- Hangs two pneumatic grippers, back to back, from a robot's flange adapter.
- Datum: the adapter's flat underside, centred on the flange's axis. It is 108 mm long, with holes for M6 at ±33 and ±45 mm in one line. The four M6 heads that hold it to the flange, 10 mm across, stand 6 mm out of it at ±14 mm both ways.
- The grippers are 104 mm in diameter, centred 257 mm below. Each is held by three M6 screws on an 84 mm circle, which enter up to 13 mm. The second gripper is the first turned half round about the flange's axis.
- A wrapped hose pack, 48 mm thick, and air lines must pass from back to front about 55 mm below the datum.
- Grippers and blanks weigh 12 kg and are shaken at 3 g: 350 N across the plate.
- Coolant and chips. 1,500 a year; every gram counts against the payload.

A flat plate on the flange's axis puts both grippers at equal distance from it, so half a turn swaps them. I take 15 mm 6061-T6, laser-cut to 158 × 326 mm: light, and thick enough for 13 mm of M6 thread from each side. It passes between the heads under the adapter with 1.6 mm to spare on each face, so it can't grow much thicker.

The two grippers' screws mirror each other, which makes six through threads evenly spaced on one 84 mm circle.

The hoses pass through an eye of 108 × 84 mm. It leaves a 25 mm web on each side, and there the plate is weakest: 350 N × 0.202 m = 71 N m on 1,875 mm³ gives 38 MPa.

The adapter sits in a notch milled 13 mm into the top edge, 120 mm long. Its four M6 threads run down into the edge. They lie well out from the middle, where the round eye leaves depth for them. Anodising resists the coolant.

The part in CadQuery (millimetres):

```python
"""Tool plate. y points up, and y = 0 is its top edge, 13 mm above the adapter's underside; z = 0 is the middle of its thickness."""

from math import cos, radians, sin, tan
import cadquery as cq


def polar(radius, angle, centre=(0, 0)):
    return centre[0] + radius * cos(radians(angle)), centre[1] + radius * sin(radians(angle))


def ring(d, count, start=0, centre=(0, 0)):
    """Points on a bolt circle."""
    return [polar(d / 2, start + 360 * k / count, centre) for k in range(count)]


FLANGE_OUT = 85
PITCH = {6: 1}
DRILL_POINT = 140
STACK_RECESS = 3

ADAPTER_LONG = 108  # narrow, to pass the robot's wrist at both ends of its tilt
ADAPTER_THICK = 16
ADAPTER_SCREWS = [(x, 0) for x in (-45, -33, 33, 45)]

TOOL_WIDE = 158
TOOL_LONG = 326
TOOL_THICK = 15
TOOL_EYE = (108, 84)
TOOL_EYE_DOWN = 68
TOOL_GRIP_DOWN = 270

GRIPPER_BOLTS = ring(84, 3)


def tapped_hole(size, depth):
    """What a blind tapped hole takes away, with its mouth at the origin and y out of the face."""
    r = size / 2
    pitch = PITCH[size]
    d, deep = size - pitch, depth + 2 * pitch
    return (
        cq.Workplane("XY")
        .polyline([
            (0, -deep - d / 2 / tan(radians(DRILL_POINT / 2))),
            (d / 2, -deep),
            (d / 2, -depth),
            (r, -depth),
            (r, 0),
            (0, 0),
        ])
        .close()
        .revolve(360, (0, 0, 0), (0, 1, 0))
    )


TOOL_TOP = FLANGE_OUT - STACK_RECESS
TOOL_SEAT = TOOL_TOP + ADAPTER_THICK
seat = FLANGE_OUT - TOOL_SEAT

# Plate with its eye
part = (
    cq.Workplane("XY")
    .box(TOOL_WIDE, TOOL_LONG, TOOL_THICK)
    .edges("|Z")
    .fillet(3)
    .translate((0, -TOOL_LONG / 2, 0))
)
eye = (
    cq.Workplane("XY", origin=(0, -TOOL_EYE_DOWN, 0))
    .slot2D(*TOOL_EYE)
    .extrude(TOOL_THICK, both=True)
)
part = part.cut(eye)

# Step for the adapter
step = (
    cq.Workplane("XY")
    .box(ADAPTER_LONG + 12, 20, TOOL_THICK + 1)
    .edges("|Z")
    .fillet(6)
    .translate((0, seat + 10, 0))
)
part = part.cut(step)

# Adapter screws
for x, z in ADAPTER_SCREWS:
    part = part.cut(tapped_hole(6, 14).translate((x, seat, z)))

# Gripper bolts, for either way round
result = (
    part.faces(">Z")
    .workplane(origin=(0, -TOOL_GRIP_DOWN, 0))
    .pushPoints([(side * x, y) for x, y in GRIPPER_BOLTS for side in (1, -1)])
    .hole(6)
)
```
